Two sheet-metal posts carry the hinge shaft of a delivery robot's powered lid. Their tops need to be tied together so that the shaft's bushes stay in line. Each post has two upper 6.6 mm holes, 76 mm apart. Datum: the line through the rear ones.

1. The posts' inner faces are 366 mm apart. Each post is 3 mm aluminium, 100 wide, and fixed 373 mm below the datum. Its top is 10.5 mm above the datum.
2. The lid weighs 2.6 kg. A jolt of 1 g sideways puts 26 N on the posts' tops.
3. The fixed roof's underside is 15 mm above the datum and may rest on the part.
4. The lid's motor starts 18 mm ahead of the datum, and a camera lead passes 22 mm behind it.
5. Dry, inside the box. Forty a year.

A single post is very soft sideways. Its stiffness is 3 x 69,000 x 225 / 373³ = 0.9 N/mm, so 26 N would move it 29 mm and bind the lid's shaft.

A tie with square, flat ends changes that. When a post's top cannot tilt, the post is four times as stiff, and two of them together give about 7 N/mm. The same jolt then moves the tops less than 4 mm, before the box's skin helps.

So I use a 15 x 30 flat bar of 6061-T6, standing on edge: of each end face's 30 mm height, 25.5 mm bears on the post and holds it upright. Its top edge just meets the roof's underside and supports it. The 15 mm thickness stays clear of motor and lead, and leaves 4.5 mm of metal beside the M6 thread in each end. Two saw cuts at 366 mm and two tapped holes finish it.

The model, in build123d:

```python
"""Roof bar."""

from build123d import *

END_THREAD = 15
BEAM_T = 15
FLOOR_HALF = 186
POST_T = 3
POST_X = FLOOR_HALF - POST_T
ROOF_BAR_H = 30
PITCH = {3: 0.5, 4: 0.7, 5: 0.8, 6: 1, 8: 1.25}
TAP_DRILL = {3: 2.5, 4: 3.3, 5: 4.2, 6: 5, 8: 6.8}
SIDES = (1, -1)
CUT = Mode.SUBTRACT


def facing(at, way, x_dir=None):
    """The place of a piece whose z axis points that way."""
    return Plane(at, x_dir=x_dir, z_dir=way).location


def boss(d, at, way, length, mode=Mode.ADD):
    with Locations(facing(at, way)):
        Cylinder(d / 2, length, align=(Align.CENTER, Align.CENTER, Align.MIN), mode=mode)


def hole(d, at, way, depth):
    boss(d, at, way, depth, CUT)


def tapped(size, at, way, depth):
    """A blind thread, drilled three pitches deeper."""
    hole(size, at, way, depth)
    hole(TAP_DRILL[size], at, way, depth + 3 * PITCH[size])


with BuildPart() as bar:
    Box(2 * POST_X, BEAM_T, ROOF_BAR_H)
    for side in SIDES:
        tapped(6, (side * POST_X, 0, 0), (-side, 0, 0), END_THREAD)

result = bar.part
```
